A 5.9 t cart is craned by four bars that slide out of its sides. Distances run outward from the cart's centreline with the bar pushed in; heights from the floor.

- Two 20 mm guides, centred at 769 and 985, with windows 27 wide and 101 high from height 299.
- The side rail's underside, at 400, reaches out to 1,100.
- A 19 mm shackle pin at 1,040, height 362. Pulled 180 out, it stands 120 beyond the rail. Pushed in, the bar stays inside 1,100.
- A 16 mm cross pin between the guides limits the travel.
- A spring plunger in the inner guide, height 349, holds both end positions.
- At full pull a 15 mm latch drops in from above at 1,003.
- Two bars may carry everything: 29 kN up and 10.5 kN inward each.
- Used indoors; 160 a year.

The windows ask for a plain bar that slides with about 1 mm of play, so I cut it from 25 mm S355 plate, 100 high and 500 long. The nose is rounded to 35 mm and its underside rises toward the shackle.

Under load the bar tips up against the rail's edge. There the moment is 29 kN x 120 mm = 3.5 kN m, which gives 83 MPa. The latch's notch, 22 wide and 20 deep, leaves 80 mm of height; it lies further in, where the moment has dropped to about 2.6 kN m, so it sees just under 100 MPa.

The notch is 7 mm wider than the latch, so the latch falls in freely. Two 5 mm holes, 180 apart, catch the plunger's ball. The cross pin's hole is reamed to 16 for a press fit, and the shackle's hole is 20. Edges are broken, because hands pull the bar.

The model, in build123d:

```python
"""Lifting lug, drawn lying on its side: X runs outward from the cart's centreline, Y up from the floor, and Z = 0 is the middle of the plate."""

from build123d import *

def grid(xs, ys):
    return [(x, y) for x in xs for y in ys]


HEIGHT = 600
DECK_T = 20
RAIL_H = 180
UNDER_DECK = HEIGHT - DECK_T
UNDER_FRAME = UNDER_DECK - RAIL_H
EDGE_BREAK = 0.5  # ground at 45 degrees on the cut edges that a hand meets, before painting
RECESS_BACK = 995
LUG_T = 25
LUG_H = 100
LUG_R = 35
LUG_TAIL = 575
LUG_PULL = 180
LUG_PLAY = 1
LUG_STOP = 16
DETENT = 5
LIFT_X = 1040
LIFT_Z = 362
LIFT_PIN = 19
LUG_LOW = UNDER_FRAME - LUG_PLAY - LUG_H
LUG_MID = LUG_LOW + LUG_H / 2
GUIDE_T = 20
OUTER_GUIDE_X = RECESS_BACK - GUIDE_T / 2
INNER_GUIDE_X = OUTER_GUIDE_X - GUIDE_T - LUG_PULL - LUG_STOP
LUG_STOP_X = INNER_GUIDE_X + (GUIDE_T + LUG_STOP) / 2
LATCH_SHOULDER = 16
NOTCH_W, NOTCH_DEPTH, NOTCH_R = 22, 20, 3
LATCH_X = RECESS_BACK + LATCH_SHOULDER / 2
GROMMET_HOLE = 32


def outline(corners):
    """A sketch through corners (x, y), each rounded by its third size if it has one."""
    with BuildSketch() as sketch:
        with BuildLine():
            Polyline(*[corner[:2] for corner in corners], close=True)
        make_face()
        for x, y, *radius in corners:
            if radius:
                fillet(sketch.vertices().sort_by_distance((x, y, 0))[0], radius[0])
    return sketch.sketch


def cut_edges(plate):
    """The rims of a plate's outline and openings on both faces, without openings up to 32 wide."""
    rims = [wire for face in plate.faces().filter_by(Plane.XY) for wire in face.wires()]
    return [edge for rim in rims if round(rim.bounding_box().size.X) > GROMMET_HOLE for edge in rim.edges()]


nose, top = LIFT_X + LUG_R, LUG_LOW + LUG_H
with BuildPart() as lug:
    extrude(outline([(LUG_TAIL, top, 4), (LUG_TAIL, LUG_LOW, 4), (RECESS_BACK + 5, LUG_LOW), (nose, LIFT_Z - 22, LUG_R), (nose, top, LUG_R)]), LUG_T / 2, both=True)
    with BuildSketch(), Locations((LATCH_X - LUG_PULL, top)):
        RectangleRounded(NOTCH_W, 2 * NOTCH_DEPTH, NOTCH_R)
    extrude(amount=LUG_T, both=True, mode=Mode.SUBTRACT)
    chamfer(cut_edges(lug), EDGE_BREAK)
    for diameter, places in ((LIFT_PIN + 1, [(LIFT_X, LIFT_Z)]), (LUG_STOP, [(LUG_STOP_X, LUG_MID)]), (DETENT, grid((INNER_GUIDE_X, INNER_GUIDE_X - LUG_PULL), [LUG_MID]))):
        with Locations(places):
            Hole(diameter / 2)

result = lug.part
```
